We need the lid that closes a small servo from below, carries its circuit board and takes the case screws. Measure from the centre of the servo's base, z up.

The middle case is 40.5 x 20 mm with 1 mm corners and ends at z 4.1. It has an eight-sided recess for locating the lid, 38.9 x 18.4 mm, corners cut by 5.75 mm and rounded to 4 mm. From about x 0 to the +x end the recess has its roof at z 4.7; towards -x it is open above for the board. The board's rim must rest at z 4.7. The motor stands at x 8.8: its 17 mm can reaches down to z 2.3 and its 15.8 mm end cap to z 0.8, with 0.1 mm film beneath. Four M2 screws enter from below at (±18, ±7.75); their heads, 3.5 x 1.3 mm, may not stand below the base. A rubber grommet with a neck 5.8 x 3.2 mm and 1.3 mm long sits in the -x wall, centred at z 3; the middle case has a matching notch, 5.5 mm wide, that ends at z 4.45.

Expect dust and splashes. Quantity: 3,000 a year.

The motor's end cap leaves 0.8 mm above the base, so the floor is 0.6 mm; after the film, 0.1 mm remains free. That is thin for a plate that also clamps the case, so I mill it from 6061-T6 and leave the corners solid.

Each corner is relieved 5.2 mm square and 1.6 mm deep. The 1.3 mm screw heads then stay 0.3 mm inside the base. The tray keeps 1.3 mm side walls and 0.8 mm round the reliefs, and a 17.3 mm round recess from z 2.15 clears the motor can.

A lip 0.6 mm high enters the middle case with 0.04 mm play all round. It locates the cover, closes the seam against dust and gives the board its rest at z 4.7. But from x 0 to the +x end the recess is only 0.6 mm deep as well, so a lip of full height has no clearance there, and one slightly too high holds the seam open. On that stretch I therefore keep the lip 0.1 mm lower, at z 4.6; the board has its rest on the other. Nor does a dry seam keep out splashes, so a thin bead of silicone-free MS polymer sealant goes round the foot of the lip, inside the screw holes and up to the grommet on both sides, when the cover goes on. Silicone will not do, as its vapour fouls the motor's brushes. Whoever opens the servo cleans off the old bead and lays a new one. The grommet's notch is 5.5 mm wide, so it squeezes the 5.8 mm neck. The outside is milled first, then the lip, tray and notch.

The model, in CadQuery:

```python
"""Bottom cover."""

import math
import cadquery as cq

LENGTH = 40.5
WIDTH = 20
CORNER_R = 1
EDGE = 0.2
LOWER_SEAM = 4.1
RELIEF, RELIEF_DEPTH, RELIEF_R, RELIEF_EDGE_R = 5.2, 1.6, 2.5, 0.6
SCREW_X, SCREW_Y = 18, 7.75
SCREW_CLEAR = 2.2
OUTPUT_X = -12
WALL, PILOT_CUT, PILOT_R, PILOT_PLAY = 0.8, 5.75, 4, 0.04
FLOOR, LIP_H, TRAY_WALL, TRAY_R = 0.6, 0.6, 1.3, 1.1
LIP_GAP = 0.1  # over the lip, where the middle case's recess has a roof
LEAD_IN = 0.15
MOTOR_PINION, LOWER_WHEEL = (0.3, 10), (0.3, 57)  # the gears' pitch radii place the motor
TOP_PINION, OUTPUT_GEAR = (0.5, 15), (0.5, 28)
MOTOR_D = 17
MOTOR_L = 13
MOTOR_TOP = 13.8
END_CAP_T = 1.5
LEAD_Z = 3
NOTCH_W = 5.5
NOTCH_H = 2.9


def pitch_r(gear):
    module, teeth = gear
    return module * teeth / 2


MIDDLE_X = OUTPUT_X + pitch_r(OUTPUT_GEAR) + pitch_r(TOP_PINION)
MOTOR_X = MIDDLE_X + pitch_r(LOWER_WHEEL) + pitch_r(MOTOR_PINION)
BOARD_Z = LOWER_SEAM + LIP_H
MOTOR_ROOM_D, MOTOR_ROOM_Z = MOTOR_D + 2 * LEAD_IN, MOTOR_TOP - MOTOR_L + END_CAP_T - LEAD_IN
CASE_SCREWS = [(x * SCREW_X, y * SCREW_Y) for x, y in ((-1, -1), (1, -1), (1, 1), (-1, 1))]
OUTER_CORNERS = "|Z and (<X or >X or <Y or >Y)"


def body(z, height):
    return (
        cq.Workplane("XY", origin=(0, 0, z))
        .rect(LENGTH, WIDTH)
        .extrude(height)
        .edges("|Z")
        .fillet(CORNER_R)
    )


def corner_blocks(z, height, size, radius):
    return (
        cq.Workplane("XY", origin=(0, 0, z))
        .rarray(LENGTH, WIDTH, 2, 2)
        .rect(2 * size, 2 * size)
        .extrude(height)
        .edges("|Z")
        .fillet(radius)
    )


def relieved_body(height):
    """The bottom face: the body less its four corners."""
    return (
        cq.Workplane("XY")
        .rect(LENGTH, WIDTH)
        .extrude(height)
        .cut(corner_blocks(0, height, RELIEF, RELIEF_R))
        .edges(OUTER_CORNERS)
        .fillet(RELIEF_EDGE_R)
    )


def pilot(z, height, inset=0):
    """The eight-sided pilot at the seam, which passes inside the case screws."""
    return (
        cq.Workplane("XY", origin=(0, 0, z))
        .rect(LENGTH - 2 * (WALL + inset), WIDTH - 2 * (WALL + inset))
        .extrude(height)
        .edges("|Z")
        .chamfer(PILOT_CUT - inset * (2 - math.sqrt(2)))
        .edges("|Z")
        .fillet(PILOT_R - inset)
    )


def tray(z, height):
    """The hollow of the bottom cover, which keeps a wall round the corner reliefs."""
    return (
        cq.Workplane("XY", origin=(0, 0, z))
        .rect(LENGTH - 2 * TRAY_WALL, WIDTH - 2 * TRAY_WALL)
        .extrude(height)
        .cut(corner_blocks(z, height, RELIEF + WALL, RELIEF_R + WALL))
        .edges(OUTER_CORNERS)
        .fillet(TRAY_R)
    )


cover = relieved_body(RELIEF_DEPTH).faces("<Z").edges().chamfer(EDGE)
cover = cover.union(body(RELIEF_DEPTH, LOWER_SEAM - RELIEF_DEPTH))

# Lip that enters the middle case and carries the board; a bead of sealant goes round its foot
lip = pilot(LOWER_SEAM, LIP_H, PILOT_PLAY).faces(">Z").edges().chamfer(LEAD_IN)
cover = cover.union(lip)

# Toward +X it carries no board, and stays clear of the recess's roof
cover = cover.cut(
    cq.Workplane("XY", origin=(0, 0, BOARD_Z - LIP_GAP))
    .box(LENGTH, WIDTH, LIP_GAP, centered=(False, True, False))
)

cover = cover.cut(tray(FLOOR, BOARD_Z - FLOOR))
cover = cover.cut(
    cq.Workplane("XY", origin=(MOTOR_X, 0, MOTOR_ROOM_Z))
    .circle(MOTOR_ROOM_D / 2)
    .extrude(BOARD_Z - MOTOR_ROOM_Z)
)
cover = cover.cut(
    cq.Workplane("XY").pushPoints(CASE_SCREWS).circle(SCREW_CLEAR / 2).extrude(BOARD_Z)
)

# Notch for the grommet
cover = cover.cut(
    cq.Workplane("XY", origin=(-LENGTH / 2, 0, LEAD_Z - NOTCH_H / 2))
    .box(4 * TRAY_WALL, NOTCH_W, LOWER_SEAM, centered=(True, True, False))
)

result = cover
```
